Inside a prosthetic thumb, an M3 stainless lead screw draws this nut along a greased steel guide, and the nut pulls a link. Take the link's 2 mm pin as origin, with x along the screw and z along the pin: the screw's axis is at y 5, and the guide's two flanks stand at y -1.83 and 7.57, from its floor at z -3.6 up to z -1.6, so the link's eye passes over them. The link is 2 mm thick, lies at z = 0, comes from the -x end and has an eye of 2.2 mm radius. Its pull reaches 195 N over a stroke of 7.5 mm, and the screw mustn't be bent by it. Up to 8 mm is free along x; 40 nuts a year will be made.

The pull lies 5 mm beside the screw, so 195 N tilts the nut with 975 N mm. The guide's flanks must take that, not the screw, and this settles most of the shape.

I make the nut 9.34 mm wide, for 0.06 mm of play in the guide, and 7 mm long, so its ends press the flanks with about 140 N. It's brass C360, which runs well on greased steel. The blank is sawn from bar, and both running faces are milled in one set-up, as bar stock isn't accurate enough for that play.

Only the 3 mm nearest the link's end are threaded; six turns of M3 carry the pull. The rest is bored clear to 3.4 mm, so the nut can lean on the flanks without prying on the screw.

A slot 2.2 mm wide and 4.3 mm deep takes the link's eye and leaves 1 mm of brass beside the thread. The pin is pressed into a 1.98 mm hole across it.

CAD program (build123d, mm):

```python
"""Thumb nut. A length of flat bar; its origin is the middle of the link's pin, and its thread lies along X."""

from build123d import *

PIN_TIGHT = 1.98
CLEAR = {1.6: 1.8, 2: 2.4, 2.5: 2.9, 3: 3.4}
SPINDLE_D = 3
NUT_SIZE, NUT_OFFSET, NUT_EDGE, NUT_SLOT = (7, 9.4, 6), 5, 1.8, (2.2, 4.3)  # its pin lies so far from the screw, and from the slotted side
NUT_PLAY, NUT_THREAD_L, NUT_DROP = 0.06, 3, 0.5  # its middle lies so far under the screw
CUT = Mode.SUBTRACT
ON_FLOOR = (Align.CENTER, Align.CENTER, Align.MIN)
BEHIND_WRIST = Rot(0, 90, 0)  # lays a bore's Z along X, the screw's axis
NUT_W, NUT_THREAD_X = NUT_SIZE[1] - NUT_PLAY, (-NUT_SIZE[0] / 2, NUT_THREAD_L - NUT_SIZE[0] / 2)

with BuildPart() as nut:
    with Locations((0, -NUT_EDGE, -NUT_DROP)):
        Box(NUT_SIZE[0], NUT_W, NUT_SIZE[2], align=(Align.CENTER, Align.MIN, Align.CENTER))
    with Locations((0, -NUT_EDGE)):
        Box(NUT_SIZE[0], NUT_SLOT[1], NUT_SLOT[0], align=(Align.CENTER, Align.MIN, Align.CENTER), mode=CUT)
    Hole(PIN_TIGHT / 2)
    with Locations(Pos(0, NUT_OFFSET) * BEHIND_WRIST):
        Hole(SPINDLE_D / 2)
    with Locations(Pos(NUT_THREAD_X[1], NUT_OFFSET) * BEHIND_WRIST):
        Cylinder(CLEAR[SPINDLE_D] / 2, NUT_SIZE[0] - NUT_THREAD_L, align=ON_FLOOR, mode=CUT)

result = nut.part
```
